Inside a robot's telescopic arm a coiled cable lies round a ball screw. Its moving end must travel with the screw's nut, and this part ties the two together.

- Tube round it: eight-sided bore, 46 mm across the main flats and 50.6 mm across the diagonal ones. It stands still, and the part must not rub on it.
- Nut: round, 26 mm, smooth, on the tube's axis. It travels 290 mm and doesn't turn.
- Cable end: a stiff polyamide sleeve of 8 mm, parallel to the axis and 20.5 mm from it, toward a diagonal flat. It is 316 mm long with the cable already moulded in. Its last 6 mm, next to the coil, are a collar of 8.6 mm, which stays outside the part.
- Pull of the stretched coil: up to 30 N.
- Dry and clean inside.
- 60 a year.

Outside the sleeve only 0.8 mm is left to the tube, too little for the wall of a closed hole, so the part is a plate with an open slot. The slot is 8.2 mm wide and runs out through the diagonal side; the sleeve is laid in sideways and bonded.

The plate's outline copies the tube's bore with 1 mm of room at each side. Sleeve and plate end nearly flush, and the sleeve still clears the tube by 0.8 mm, its collar by 0.5 mm.

A 26.2 mm hole takes the nut, also with adhesive. At 6 mm thick the plate gives it π × 26 × 6 = 490 mm² of bond, on which 30 N is only 0.06 MPa. Pulling 20.5 mm off the axis, it adds at most 30 × 20.5 / (π × 13² × 6) = 0.19 MPa, so the hard nut needs no drilling or clamp. The sleeve's bond bears more: on half its round, π × 4 × 6 = 75 mm², 30 N is 0.4 MPa, still little for epoxy on roughened polyamide. Between hole and slot 3.3 mm of metal remain.

With the same outline all the way through, it is cut by laser from 6061 plate and tumbled, so that no burr can scratch the cable.

A laser holds about ±0.1 mm in such plate. That could use up the nut's play in a 26.1 mm hole, and a slot of 8 mm would leave the sleeve hardly any room. Hole and slot are therefore 0.2 mm wider than nut and sleeve: at least 0.1 mm of play is left, and epoxy fills the gaps.

The part in build123d (millimetres):

```python
"""Cable carrier. The axis of tube and nut runs along x, at y = -84 and z = 0."""

import math
from collections import defaultdict
from build123d import *

ARM_Y = -84  # y of the tube's axis
HERE = Location()
WAYS = {sign + axis: Vector(*(float(sign + "1") * (axis == k) for k in "xyz")) for sign in "+-" for axis in "xyz"}


def polar(radius, angle, centre=(0, 0)):
    return centre[0] + radius * math.cos(math.radians(angle)), centre[1] + radius * math.sin(math.radians(angle))


def poly(*corners, r=0):
    """A sketch through corners (u, v) or (u, v, radius); r rounds those that name no radius."""
    if sum(a[0] * b[1] - b[0] * a[1] for a, b in zip(corners, corners[1:] + corners[:1])) < 0:
        corners = corners[::-1]
    rounds = defaultdict(list)
    for corner in corners:
        rounds[corner[2] if len(corner) > 2 else r].append(corner[:2])
    with BuildSketch() as sketch:
        Polygon(*[corner[:2] for corner in corners], align=None)
        for radius, points in rounds.items():
            if radius:
                fillet([v for v in sketch.vertices() if any(math.dist((v.X, v.Y), p) < 1e-4 for p in points)], radius)
    return sketch.sketch


def discs(d, *centres):
    with BuildSketch() as sketch:
        with Locations(*(centres or [(0, 0)])):
            Circle(d / 2)
    return sketch.sketch


def slot(a, b, width):
    with BuildSketch() as sketch:
        SlotCenterPoint(((a[0] + b[0]) / 2, (a[1] + b[1]) / 2), b, width)
    return sketch.sketch


def octagon_corners(across, corner, centre=(0, 0)):
    a, b = across / 2, across / 2 - corner
    return [(centre[0] + u, centre[1] + v) for u, v in ((a, -b), (a, b), (b, a), (-b, a), (-a, b), (-a, -b), (-b, -a), (b, -a))]


def octagon(across, corner, centre=(0, 0), r=0):
    return poly(*octagon_corners(across, corner, centre), r=r)


def pad(sketch, start, end, axis="z", mode=Mode.ADD, at=HERE):
    """Extrudes a sketch along an axis, from one level to another."""
    plane = {"x": Plane.YZ.offset(start), "y": Plane.XZ.offset(-start), "z": Plane.XY.offset(start)}[axis]
    add([Solid.extrude(plane * face, WAYS["+" + axis] * (end - start)).moved(at) for face in sketch.faces()], mode=mode)


INNER_TUBE = (52, 12, 3)
SCREW_AT = (ARM_Y, 0)
GLAND_D = 8
CARRIER_T = 6
COIL_AT = polar(20.5, 135, SCREW_AT)


def bore_sizes(across, corner, wall):
    return across - 2 * wall, corner - 0.6 * wall


def tube_bore(across, corner, wall, centre=(0, 0), play=0, r=0):
    return octagon(*bore_sizes(across, corner, wall + play / 2), centre, r)


with BuildPart() as carrier:  # hole and slot are 0.2 wider than nut and sleeve, for the laser's tolerance and epoxy
    pad(tube_bore(*INNER_TUBE, SCREW_AT, 2, 3) - discs(26.2, SCREW_AT) - slot(COIL_AT, polar(10, 135, COIL_AT), GLAND_D + 0.2), 0, CARRIER_T, "x")

result = carrier.part
```
